- The roof deck of a small racing quadcopter: it carries battery, action camera and antennas, and closes the camera cage.
- Datum: centre of the aircraft, x left, y aft.
- It rests on eight M3 posts at (±14.5, −79), (±15.5, −31), (±15.5, 31) and (±14, 80).
- Two cage walls, 2 mm thick with inner faces at x = ±12.5, push tabs 7 mm long and 1.1 mm high up into it at y = −69 and −46.
- The pilot's camera, 21.2 mm wide at its nose, swings up through deck level. Its axis is at y = −60.5, 17 mm below the deck; it must reach 40° up.
- An antenna carrier takes two M2.5 screws at (±6.8, 76). A spare M3 press nut with a 4.2 mm shank sits at (0, −28).
- A 20 mm strap round the deck at y = 10.5 holds the battery and must not creep past the posts ahead of it and behind it.
- Load: the battery presses with 13 N between the posts at y = ±31.
- A radio receiver sits underneath and must not be screened.
- Yearly need: 3,000.

A metal deck would screen the receiver, so this is phenolic laminate, 2 mm thick. At y = 0 the windows leave about 18.5 mm of width. Then 13 N × 62 mm / 4 = 200 N·mm over 12 mm³ gives 16 MPa, which is low for this sheet.

The cage tabs enter blind slots 1.3 mm deep, which leave 0.7 mm of skin and a closed upper face. A 0.3 mm lead-in helps four tabs find their slots together. The plate is routed underside up, so slots and outline come from one set-up.

At the nose a notch 22 mm wide runs back to y = −66 and lets the camera rise.

The deck is 33 mm wide where the strap goes round and widens to nearly 39 mm at the posts ahead of it and behind it. These shoulders keep the strap between the posts. A slot 46 × 2 mm near the left edge takes cable ties.

The part in FreeCAD (millimetres):

```python
"""Top plate."""

import math

import FreeCAD as App
import Part
from FreeCAD import Vector

PLATE_T = 2
M25_CLEAR = 2.9
M3_CLEAR = 3.3
PRESS_NUT_HOLE = 4.2
NOSE_POSTS = [(s * 14.5, -79) for s in (1, -1)]
BODY_POSTS = [(s * x, y) for x, y in ((15.5, -31), (15.5, 31), (14, 80)) for s in (1, -1)]
NOSE_Y, TAIL_Y = -82.8, 83.7
NOTCH_X, NOTCH_Y = 11, -66
TOP_OUTLINE = [(NOTCH_X, NOTCH_Y, 2.5), (NOTCH_X, NOSE_Y, 3.5), (18.3, NOSE_Y, 3.5), (18.3, -76, 8), (16.5, -70, 20), (16.5, -42, 20), (19.5, -33, 8), (19.5, -28, 3), (16.5, -24, 4),
               (16.5, 24, 4), (19.3, 28, 3), (19.3, 33, 5), (16, 39, 10), (16, 71, 15), (17.7, 77, 8), (17.7, TAIL_Y, 3.5)]
WINDOW_R = 0.8
TOP_SIDE_WINDOWS = [[(10.5, -63), (10.5, -39), (3, -51)], [(7.6, 46), (7.6, 68), (2.6, 57)]]
TOP_MIDDLE_WINDOWS = [[(0, -47), (6, -35), (-6, -35)], [(7, 35), (0, 47), (-7, 35)], [(0, 64), (5, 71), (-5, 71)]]
PAD_SIDE_WINDOW = [(9.8, -13), (9.8, 13), (2.5, 0)]
PAD_MIDDLE_WINDOW = [(8, -18), (0, -6), (-8, -18)]
TIE_SLOT = (10.7, 50, 46, 2)  # x, y, length, width
ACCESSORY_Y = -28  # the spare press nut
SIDE_X = 12.5  # inner face of the side plates
TABS = (-69, -46)
TAB_L = 7
TAB_PLAY, TAB_OUTER_PLAY = 0.05, 0.15  # the pivot screws, tightened last, draw the side plates against the inner walls of their mortises
MORTISE_DEPTH, MORTISE_LEAD_IN = 1.3, 0.3
MOUNT_SCREWS = [(s * 6.8, 76) for s in (1, -1)]


def outline(corners, radius=0):
    """A face through corners (x, y) or (x, y, radius)."""
    points = [Vector(c[0], c[1], 0) for c in corners]
    arcs = []
    for i, corner in enumerate(corners):
        r = corner[2] if len(corner) > 2 else radius
        p = points[i]
        a = (points[i - 1] - p).normalize()
        b = (points[(i + 1) % len(points)] - p).normalize()
        half_angle = a.getAngle(b) / 2
        setback = r / math.tan(half_angle)
        middle = p + (a + b).normalize() * (r / math.sin(half_angle) - r)
        arcs.append((p + a * setback, middle, p + b * setback))
    edges = []
    for i, arc in enumerate(arcs):
        edges.append(Part.LineSegment(arcs[i - 1][2], arc[0]).toShape())
        edges.append(Part.Arc(*arc).toShape())
    return Part.Face(Part.Wire(edges))


def slot(x, y, length, width):
    """A face with round ends, centred on (x, y), its overall length along y."""
    r = width / 2
    h = length / 2 - r
    a, b = Vector(x + r, y - h, 0), Vector(x + r, y + h, 0)
    c, d = Vector(x - r, y + h, 0), Vector(x - r, y - h, 0)
    return Part.Face(Part.Wire([
        Part.LineSegment(a, b).toShape(),
        Part.Arc(b, Vector(x, y + h + r, 0), c).toShape(),
        Part.LineSegment(c, d).toShape(),
        Part.Arc(d, Vector(x, y - h - r, 0), a).toShape(),
    ]))


def about_y(half):
    """A half outline, mirrored about the y axis."""
    return half + [(-x, *rest) for x, *rest in reversed(half) if x]


def pair(window):
    return [window, [(-x, y) for x, y in reversed(window)]]


MORTISE_L, MORTISE_W = TAB_L + 2 * TAB_PLAY, PLATE_T + TAB_PLAY + TAB_OUTER_PLAY
MORTISES = [(s * (SIDE_X - TAB_PLAY + MORTISE_W / 2), y) for s in (1, -1) for y in TABS]
PAD_WINDOWS = [*pair(PAD_SIDE_WINDOW), PAD_MIDDLE_WINDOW, [(x, -y) for x, y in reversed(PAD_MIDDLE_WINDOW)]]

up = Vector(0, 0, PLATE_T)
plate = outline(about_y(TOP_OUTLINE)).extrude(up)
cuts = []
for window in [*TOP_MIDDLE_WINDOWS, *PAD_WINDOWS, *(w for side in TOP_SIDE_WINDOWS for w in pair(side))]:
    cuts.append(outline(window, WINDOW_R).extrude(up))
cuts.append(slot(*TIE_SLOT).extrude(up))
for x, y in NOSE_POSTS + BODY_POSTS:
    cuts.append(Part.makeCylinder(M3_CLEAR / 2, PLATE_T, Vector(x, y, 0)))
for x, y in MOUNT_SCREWS:
    cuts.append(Part.makeCylinder(M25_CLEAR / 2, PLATE_T, Vector(x, y, 0)))
cuts.append(Part.makeCylinder(PRESS_NUT_HOLE / 2, PLATE_T, Vector(0, ACCESSORY_Y, 0)))
# blind mortises for the side plates
for x, y in MORTISES:
    cuts.append(slot(x, y, MORTISE_L + MORTISE_W, MORTISE_W).extrude(Vector(0, 0, MORTISE_DEPTH)))
plate = plate.cut(cuts)


def on_mortise_rim(edge):
    c = edge.CenterOfMass
    return edge.BoundBox.ZMax < 0.01 and any(
        abs(c.x - x) < MORTISE_W / 2 + 0.01 and abs(c.y - y) < (MORTISE_L + MORTISE_W) / 2 + 0.01
        for x, y in MORTISES)


plate = plate.makeChamfer(MORTISE_LEAD_IN, [e for e in plate.Edges if on_mortise_rim(e)])

result = plate
Part.show(result)
```
